Under each armrest of a walker hangs a post with a toothed rack, on which a strap's buckle hooks. This piece closes the rack's upper end, so that a slack strap cannot ride up and off. It stands on the post's front face, which is 14 mm wide, in a gap of 35 mm between the rack's top and the armrest's foot. The teeth stand out 22 mm. Two M4 screws come through the post from behind, 16 mm apart, the lower one 10 mm above the rack's top, and reach 10 mm in. A jerk may press upward with 450 N, 30 mm from the post. 100 a year.

It has to stand clearly prouder than the teeth and hold on two small screws. A plain block does both: 10 mm 6061 plate, laser-cut, 32 mm high and 40 mm deep. That is 18 mm beyond the teeth, and the height leaves 3 mm in the gap for fitting.

An upward jerk tips the block about its top edge. The screws lie 8 and 24 mm below that, so the lower one takes 450 × 30 × 24 / (8² + 24²) = 0.5 kN, which an M4 in aluminium holds. The threads are 11 mm deep, 1 mm more than the screws reach.

The 10 mm thickness leaves 3 mm beside each thread and stays within the post's width. The two front corners are rounded to 3 mm, because straps and hands pass there. Black paint finishes it.

CAD program (FreeCAD, mm):

```python
"""Latch. Its origin is on the post's front face, midway between the screws; x points forward, y up."""

import FreeCAD as App
import Part
from FreeCAD import Vector

X = Vector(1, 0, 0)
PITCH = {3: 0.5, 4: 0.7, 5: 0.8, 6: 1, 8: 1.25, 10: 1.5, 12: 1.75, 16: 1.5}  # M16 is the fine thread
RACK_T = 10
LATCH_H, LATCH_DEPTH, LATCH_SCREWS = 32, 40, (-8, 8)


def drill(shape, spots, way, d, depth):
    return shape.cut([Part.makeCylinder(d / 2, depth, p, way) for p in spots])


def tap(shape, spots, way, size, depth):
    """A blind thread, drilled three pitches deeper."""
    shape = drill(shape, spots, way, size, depth)
    return drill(shape, spots, way, size - PITCH[size], depth + 3 * PITCH[size])


latch = Part.makeBox(LATCH_DEPTH, LATCH_H, RACK_T, Vector(0, -LATCH_H / 2, -RACK_T / 2))
corners = [
    e for e in latch.Edges
    if e.CenterOfMass.x > LATCH_DEPTH - 0.01 and abs(e.CenterOfMass.y) > LATCH_H / 2 - 0.01
]
latch = latch.makeFillet(3, corners)
latch = tap(latch, [Vector(0, z, 0) for z in LATCH_SCREWS], X, 4, 11)

result = latch
Part.show(result)
```
